We need a catch that keeps a 6 kg drone battery down on its socket. The pack drops in from above, and its nose ends in a flat upright face. Take that face as x = 0, with x pointing away from the pack, and the shelf below it as z = 0. The nose's top edge is at z 55.5 mm.

The shelf has two M3 screw positions at x 11 and 22 mm, on the nose's centreline. The shelf ends at x 37 mm against a ridge 12 mm high; above that there is open air on your side. The catch must engage by itself as the pack goes home, hold 60 N upward, and let go to a thumb at no more than 30 N. It works outdoors, in rain and sun, several times a day. Quantity: 1,000 a year, one per aircraft.

One springy moulding does it: a foot on the shelf, an upright blade and a hook over the nose. PA6-GF30 is stiff enough to hold and still bends far enough.

The hook bites 2.5 mm, so the blade has to bend back by that much. It is 18 mm wide and about 3.9 mm thick, and some 50 mm of it is free below the hook. The strain is 1.5 x 3.9 x 2.5 / 50² = 0.6 %, which this nylon stands for many cycles. At the tab, 22 mm above the hook's underside, the release force comes to 20 to 25 N.

The hook's underside is square, so an upward pull doesn't cam it open. A slope above it lets the pack push it aside. The tab leans 3 mm away from the pack for the thumb.

The hook's underside is at z 56.5 mm, 1 mm above the nose's top edge. Level with the edge it would have no clearance, and a pack that sits a few tenths high would keep the hook from snapping over. An upward pull can lift the pack by that 1 mm before the hook holds it; the socket's shortest pins are 6 mm long, so they stay in contact.

The mould parts on the middle plane and is gated at the toe, so fibres run up the blade. The two 3.4 mm foot holes are drilled.

CAD program (FreeCAD, mm):

```python
"""Battery latch. Snaps over the pack's nose beside the contacts; 25 N on its tab frees the pack"""

import math
import FreeCAD as App
import Part
from FreeCAD import Vector

WALL_DRAFT = 0.6
REAR_TOP = 605
SHELF_Z = 617
BATTERY_NOSE = (112, 30)
PLUG_H = 37
CATCH_GAP, CATCH_BITE, LATCH_T, LATCH_W, LATCH_SCREWS = 0.6, 2.5, 4, 18, (11, 22)
FRONT = Vector(0, -1, 0)  # outlines lie in x, z and are extruded to -Y


def tan(degrees):
    return math.tan(math.radians(degrees))


def prism(points, height, draft):
    """Extrudes a clockwise outline in x, z to the front; it narrows by the draft on the way."""
    base = [Vector(x, 0, z) for x, z in points]
    count = len(base)
    inset = height * tan(draft)
    rise = FRONT * height
    along = [(base[(i + 1) % count] - base[i]).normalize() for i in range(count)]
    inward = [Vector(u.z, 0, -u.x) for u in along]

    faces, arcs = [], {}
    arrive, leave = [], []  # where the sides before and after each corner end at the front
    for i, corner in enumerate(base):
        before, after = inward[i - 1], inward[i]
        middle = before + after
        turn = along[i - 1].x * along[i].z - along[i - 1].z * along[i].x
        if turn > 0:  # an inner corner widens into a cone
            start = corner + rise + before * inset
            end = corner + rise + after * inset
            angle = math.degrees(math.atan2(turn, before.dot(after)))
            faces.append(Part.makeLine(corner, start).revolve(corner, FRONT, angle))
            halfway = corner + rise + middle * (inset / middle.Length)
            arcs[i] = Part.Arc(start, halfway, end).toShape()
        else:
            start = end = corner + rise + middle * (inset / (1 + before.dot(after)))
        arrive.append(start)
        leave.append(end)

    front_edges = []
    for i in range(count):
        j = (i + 1) % count
        side = Part.makePolygon([base[i], base[j], arrive[j], leave[i], base[i]])
        faces.append(Part.Face(side))
        if i in arcs:
            front_edges.append(arcs[i])
        front_edges.append(Part.makeLine(leave[i], arrive[j]))
    faces.append(Part.Face(Part.makePolygon(base + base[:1])))
    faces.append(Part.Face(Part.Wire(front_edges)))

    skin = Part.makeCompound(faces)
    skin.sewShape()
    return Part.makeSolid(skin.Shells[0])


def catch_outline(height, thick, tab, lean=0):
    """A sprung blade from z = 0 with a square hook, its lead-in and a thumb tab; x = 0 is the face of what it catches."""
    foot, back = CATCH_GAP + height * tan(WALL_DRAFT), CATCH_GAP + thick
    return [(foot, 0), (CATCH_GAP, height), (-CATCH_BITE, height), (0.05 - CATCH_BITE, height + 1.5), (CATCH_GAP, height + 8),
            (CATCH_GAP + 0.3 + lean, height + tab), (back - 0.4 + lean, height + tab), (back - 0.1, height + 7), (foot + thick, 0)]


NOSE_Z = REAR_TOP + PLUG_H + 0.5  # the underside of the pack's nose
LATCH_PLAY = 1  # between nose and hook, so that a pack that sits a little high still latches
LATCH_H = NOSE_Z + BATTERY_NOSE[1] + LATCH_PLAY - SHELF_Z
LATCH_TOE = LATCH_SCREWS[1] + 6
LATCH_BORES = [Part.makeCylinder(3.4 / 2, LATCH_T + 1, Vector(x, 0, -0.5)) for x in LATCH_SCREWS]

heel = CATCH_GAP + LATCH_T
foot = [(heel + 0.4, LATCH_T + 2), (heel + 2.4, LATCH_T), (LATCH_TOE, LATCH_T), (LATCH_TOE, 0)]
half = prism([*catch_outline(LATCH_H, LATCH_T, 22, 3)[:-1], *foot], LATCH_W / 2, WALL_DRAFT)
latch = half.fuse(half.mirror(Vector(0, 0, 0), Vector(0, 1, 0))).removeSplitter()
latch = latch.cut(LATCH_BORES)

result = latch
Part.show(result)
```
